Small toothed pulleys drive a robot's wrist. Each has a fixed flange on its inner side only, so that the belt can be slid on from outside. Something must keep the belt from walking off the open end and hold the pulley against its shaft's shoulder.

What is there, in mm from the pulley's outer face:
- the pulley, 30.7 across its teeth;
- the belt, whose back runs at 34.1 diameter;
- the 8 mm shaft, which ends 0.5 below that face and has an M3 thread in its end;
- a cover, 5.5 beyond the face.

A key takes the torque, so only side forces from the belt arrive here. It turns at up to 5,500 rpm in a dry space. Fitters take it off at every belt change. Four per robot: 4,000 a year.

One disc can do both jobs: clamp the pulley and act as its outer flange. It is laser-cut from 2 mm S235, tumbled and zinc-plated.

The diameter is 35 mm. That stands 0.45 mm above the back of the belt when the disc is centred. The screw has 0.2 mm of play to each side in its hole, which leaves 0.25 mm at worst, so the belt's whole edge meets steel. The tumbled rim doesn't cut it.

A 3.4 mm hole in the middle passes an M3 screw into the shaft. As the shaft ends 0.5 mm below the pulley's face, the disc presses on the pulley and not on the shaft, and the pulley is held firmly against its shoulder. With a low button head of 1.7 mm on top, the stack is 3.7 mm high and clears the cover by 1.8 mm. One screw frees the disc.

The model, in build123d:

```python
"""Pulley washer."""

import math
from build123d import *

CLEAR = {3: 3.4, 4: 4.5, 5: 5.5, 6: 6.6, 8: 9, 10: 11, 12: 13.5, 16: 18}
STUB_SCREW = 3
BELT_PITCH = 5
PITCH_LINE = 0.57
SMALL_TEETH = 20


def pulley_radius(teeth):
    return teeth * BELT_PITCH / (2 * math.pi) - PITCH_LINE


PULLEY_FLANGE_T = 2
SMALL_D = 2 * pulley_radius(SMALL_TEETH)


def pierce(d, points):
    with Locations(*points):
        Hole(d / 2)


with BuildPart() as washer:  # it clamps the pulley to its shoulder, and is the belt's outer flange
    Cylinder(round(SMALL_D + 4) / 2, PULLEY_FLANGE_T, align=(Align.CENTER, Align.CENTER, Align.MIN))
    pierce(CLEAR[STUB_SCREW], [(0, 0)])

result = washer.part
```
